Behind the robot's cardboard face sit two micro servos, one for the mouth and one for the eyebrow. Each needs a mount that holds it square to the card with only its output showing; that makes 60 a year.

Datum: the output's axis, at the inside of the face. The end of the servo's 11.6 mm collar must lie level with that surface. The ears' front faces are then 7.9 mm behind it. Their 2 mm holes are 8.9 mm below and 18.9 mm above the axis. The case is 22.3 mm high and 11.8 mm wide.

An elastic cord of 3.5 mm comes through a 4.5 mm hole in the face, level with the axis and as close as 8 mm to one side. Behind the card it turns away from the servo, and its end is glued to the inside of the face, up to 12 mm past the hole's middle. The mount must leave the hole and this end free.

The servo can stall at 0.18 N m, and has to be replaceable from behind. The card is 1 mm thick and can be glued.

The mount is a spacer with a wide foot. Two posts, 5 mm wide and 7.9 mm high, carry the ears, so the collar ends level with the card. Screws enter from behind into 1.6 mm holes, and the servo comes out without disturbing the glue.

At stall the ears push with about 0.18 N m / 27.8 mm = 6.5 N each. That twists the mount along the card, so the posts stand on a foot 44 mm long and 1.2 mm thick that gives the glue more area and lever.

The foot reaches 15 mm from the axis on one side and only 4.5 mm on the other. That side is open, and the cord's hole begins 5.75 mm from the axis, so it stays free. A 1.6 mm wall joins the posts on the closed side. The opening between them is 22.8 mm for the 22.3 mm case.

PLA, printed on the glue face with the posts upward, needs no support.

The part in build123d (millimetres):

```python
"""Face mount. The output's axis is x = y = 0; in the robot x points down and z to the back."""

from build123d import *

SERVO_L, SERVO_W = 22.3, 11.8
SERVO_UP = 6.4
SERVO_NOSE = 6.15  # from the output's axis to the nearer end
SERVO_MID = SERVO_NOSE - SERVO_L / 2
EAR_T = 2.5
EAR_PITCH = 27.8
COLLAR_H = 4
COLLAR_TOP = SERVO_UP + COLLAR_H
SERVO_WINDOW = (SERVO_L + 0.5, SERVO_W + 0.5)
EAR_X = (SERVO_MID - EAR_PITCH / 2, SERVO_MID + EAR_PITCH / 2)
EAR_PILOT = 1.6
EAR_POST = 5
WALL = 1.6
FACE_MOUNT_H = COLLAR_TOP - EAR_T
FACE_FOOT = (44, -15, 4.5, 1.2)  # long, from and to across the servo, thick
ON = (Align.CENTER, Align.CENTER, Align.MIN)

# Sets a face servo so far back that only its spline comes through. It is glued on z = 0, and is open toward the cord's hole
long, inner, outer, thick = FACE_FOOT
rail = -SERVO_WINDOW[1] / 2 - WALL
with BuildPart() as mount:
    with Locations((SERVO_MID, inner)):
        Box(long, outer - inner, thick, align=(Align.CENTER, Align.MIN, Align.MIN))
    with Locations((SERVO_MID, rail)):
        Box(EAR_PITCH + EAR_POST, outer - rail, FACE_MOUNT_H, align=(Align.CENTER, Align.MIN, Align.MIN))
    with Locations((SERVO_MID, 0)):
        Box(*SERVO_WINDOW, FACE_MOUNT_H, align=ON, mode=Mode.SUBTRACT)
    with Locations(*((x, 0, FACE_MOUNT_H) for x in EAR_X)):
        CounterSinkHole(EAR_PILOT / 2, EAR_PILOT / 2 + 0.3, FACE_MOUNT_H, 90)

result = mount.part
```
